- One blade of a two-blade folding propeller that turns counter-clockwise seen from above. Its tip runs 279 mm from the shaft.
- It pivots on an upright steel sleeve, 6 mm across, 25 mm from the shaft.
- Two flat hub plates stand 8 mm apart there. Washers and a spring, 12 mm across, take 0.5 mm below the blade and 1 mm above it.
- A 2.5 mm pin stands in the lower plate, 7.9 mm from the pivot toward the shaft. It rises 2 mm past the blade's lower face, and must stop the blade 90° to each side of straight.
- Lift: 17 N at 4,150 rpm. Top speed: 4,800 rpm.
- Blades on one propeller must match closely in weight.
- Rain, sun and rough handling.
- 600 a year.

A twisted, thin surface needed 600 times a year, in matching weights, suits injection moulding. PA6 with 30% glass is tough and stiff enough.

The span is 254 mm from the pivot. The blade is widest, 48 mm in plan, at 64 mm out, and its pitch falls from about 20° there to about 7° near the tip. From 64 mm outward the trailing edge is 0.8 mm thick, so that the mould fills.

The root is a 17 mm disc, 6.5 mm thick, to fit between the washers. At top speed the 28 g blade pulls with about 870 N. Through the pivot hole some 60 mm² remain, so about 14 MPa. Lift adds bending: I estimate 50 MPa at most in the neck, half of what moist nylon bears. The neck therefore leaves the root at full depth and thins outward.

Three 1.3 mm flutes core it from below and leave 3.6 to 3.8 mm, which limits sink marks. The outer two run out beside the pivot without a notch. The middle one ends in a step 1.5 mm deep, 1.2 mm outboard of the bore, where the bore itself keeps most of the pull away. A step under the root gives two shoulders that meet the pin at 90°.

Upright walls would drag in the mould, so those of root, bore, step and flutes lean 0.5°, taken off the plastic. The mould parts at the root's mid-height. There the bore is 6.2 mm across, and 6.26 mm at both mouths, so that the pull stays central on the sleeve. The flutes open from 1.3 mm to at most 1.4 mm. The shoulders' lean moves the stop by less than 0.1°. The neck's trailing side is crowned instead: it falls away by up to 0.03 mm above and below the parting line, 0.5° on average.

The part in CadQuery (millimetres):

```python
"""Blade CCW. Origin on the pivot, the span along x."""

import math
import cadquery as cq

LEAD = 0.4  # chamfer on the rims of the root disc
DOWEL_D = 2.5
HUB_R = 8.5
ROOT_T = 6.5
HALF = ROOT_T / 2  # from the root's faces to the mould's parting line
DRAFT = math.tan(math.radians(0.5))  # of the upright walls, taken off the plastic
PIVOT_D = 6
NOTCH_R = 6.5
NOTCH_H = 2.5
FLUTES, FLUTE_W, FLUTE_END, NECK_WALL = [(0, -4.6), (4.4, 0), (0, 4.6)], 1.3, 46, 3.8  # where each begins; they core the neck from below, along its fibres
FLUTE_FROM, FLUTE_RAMP = 2.2, 35  # the floors of the outer two run out beside the pivot, so that they end in no notch; the middle one ends in a step outboard of the bore
BLADE = [(2, 8.2, 0, -8.2, 0, 7.1, 7, 0), (10, 8.2, 0, -8.2, 0, 6.8, 6.6, 0), (18, 8.7, 0.3, -9.2, -0.5, 6, 4.6, 0), (28, 10.2, 0.8, -12.4, -3, 5.3, 2.4, 0.2),
         (39, 12, 1.5, -19, -7.5, 4.7, 1.3, 0.7), (51, 13.5, 1.9, -28, -12.3, 4.2, 0.9, 1.3), (64, 14, 2, -34, -15, 3.8, 0.8, 1.7), (78, 13.8, 1.9, -34, -14.4, 3.6, 0.8, 1.8),
         (95, 13, 1.6, -31.5, -12, 3.4, 0.8, 1.7), (115, 12, 1.2, -28.5, -9.5, 3.2, 0.8, 1.6), (138, 10.8, 0.8, -25.5, -7.3, 2.9, 0.8, 1.4), (162, 9.5, 0.3, -22.5, -5.6, 2.6, 0.8, 1.2),
         (186, 8.2, -0.2, -19.5, -4.5, 2.3, 0.8, 1), (207, 7, -0.6, -17, -4, 2.1, 0.8, 0.8), (224, 6, -1, -15.3, -3.7, 1.9, 0.8, 0.7), (236, 5.2, -1, -14.3, -3.3, 1.8, 0.8, 0.6),
         (244, 4, -0.3, -13.8, -2.2, 1.6, 0.8, 0.5), (250, 1.8, 1.2, -13.4, -0.3, 1.4, 0.8, 0.3), (254, -2, 2.6, -13, 1.6, 1.3, 0.8, 0.1)]
AIRFOIL = [(0.03, 0.45, 0.6), (0.12, 0.82, 0.95), (0.3, 1, 1), (0.55, 0.84, 1), (0.8, 0.44, 1), (1, 0, 1)]  # behind the round nose: along the chord, shares of the swell and of the edge


def turned(points):
    """A turned shape about z, from its section as radius and height."""
    return cq.Workplane("XZ").polyline(points).close().revolve(360, (0, 0, 0), (0, 1, 0))


def camber(row, share):
    """A point of a blade row's middle line, from the leading edge (0) to the trailing edge (1)."""
    x, y0, z0, y1, z1, _, _, rise = row
    return cq.Vector(x, y0 + (y1 - y0) * share, z0 + (z1 - z0) * share + 4 * rise * share * (1 - share))


def blade_section(row):
    """One curve from the trailing edge round the nose and back."""
    thick, edge = row[5:7]
    stations = [(-1, *at) for at in AIRFOIL[::-1]] + [(0, 0, 0, 0)] + [(1, *at) for at in AIRFOIL]
    skin = [camber(row, share) + cq.Vector(0, DRAFT * edge / 2 * (share == 1), side * ((thick - edge) * swell + edge * full) / 2) for side, share, swell, full in stations]
    tail = [skin[-1], camber(row, 1), skin[0]]  # crowned, so that it leaves both halves of the mould
    return cq.Wire.assembleEdges([
        cq.Edge.makeSpline(skin, parameters=[side * math.sqrt(share) for side, share, _, _ in stations]),
        cq.Edge.makeSpline(tail),
    ])


wing = cq.Workplane(obj=cq.Solid.makeLoft([blade_section(row) for row in BLADE]))

deep, narrow = 2 * ROOT_T, FLUTE_W / 2
wide = narrow + DRAFT * deep
flutes = cq.Workplane("XY")
for x, y in FLUTES:  # slots that widen downward, with round ends
    flutes = flutes.union(
        cq.Workplane("YZ", origin=(x + narrow, y, 0))
        .polyline([(-wide, -deep), (wide, -deep), (narrow, 0), (-narrow, 0)])
        .close()
        .extrude(FLUTE_END - x - FLUTE_W)
    )
    for end in (x + narrow, FLUTE_END - narrow):
        flutes = flutes.union(cq.Workplane(obj=cq.Solid.makeCone(wide, narrow, deep, cq.Vector(end, y, -deep))))
flutes = flutes.intersect(wing.translate((0, 0, -NECK_WALL)))
ramp = math.radians(FLUTE_RAMP)
floor = cq.Plane(
    origin=(FLUTE_FROM, 0, -HALF),
    xDir=(math.cos(ramp), 0, math.sin(ramp)),
    normal=(-math.sin(ramp), 0, math.cos(ramp)),
)
flutes = flutes.cut(cq.Workplane(floor).box(2 * FLUTE_END, 2 * FLUTE_END, 2 * FLUTE_END, centered=(True, True, False)))

# its shoulders meet the dowel
lean, shelf = DRAFT * NOTCH_H, NOTCH_H - HALF
step = (
    cq.Workplane("XZ")
    .polyline([(-2 * HUB_R, -HALF), (DOWEL_D / 2 + lean, -HALF), (DOWEL_D / 2, shelf), (-2 * HUB_R, shelf)])
    .close()
    .extrude(2 * HUB_R, both=True)
    .cut(cq.Workplane(obj=cq.Solid.makeCone(NOTCH_R - lean, NOTCH_R, NOTCH_H, cq.Vector(0, 0, -HALF))))
)

rim = HUB_R - DRAFT * (HALF - LEAD)
blade = (
    turned([(0, -HALF), (rim - LEAD, -HALF), (rim, LEAD - HALF), (HUB_R, 0), (rim, HALF - LEAD), (rim - LEAD, HALF), (0, HALF)])
    .cut(step)
    .union(wing)
)
# the root's faces run on along the neck
blade = blade.cut(
    cq.Workplane("XY")
    .pushPoints([(0, 0, HALF), (0, 0, -ROOT_T)])
    .box(2 * HUB_R, 4 * HUB_R, HALF, centered=(False, True, False))
)
blade = blade.cut(flutes)
bore = PIVOT_D / 2 + 0.1
mouth = bore + DRAFT * HALF
blade = blade.cut(turned([(0, -HALF), (mouth, -HALF), (bore, 0), (mouth, HALF), (0, HALF)]))

result = blade
```
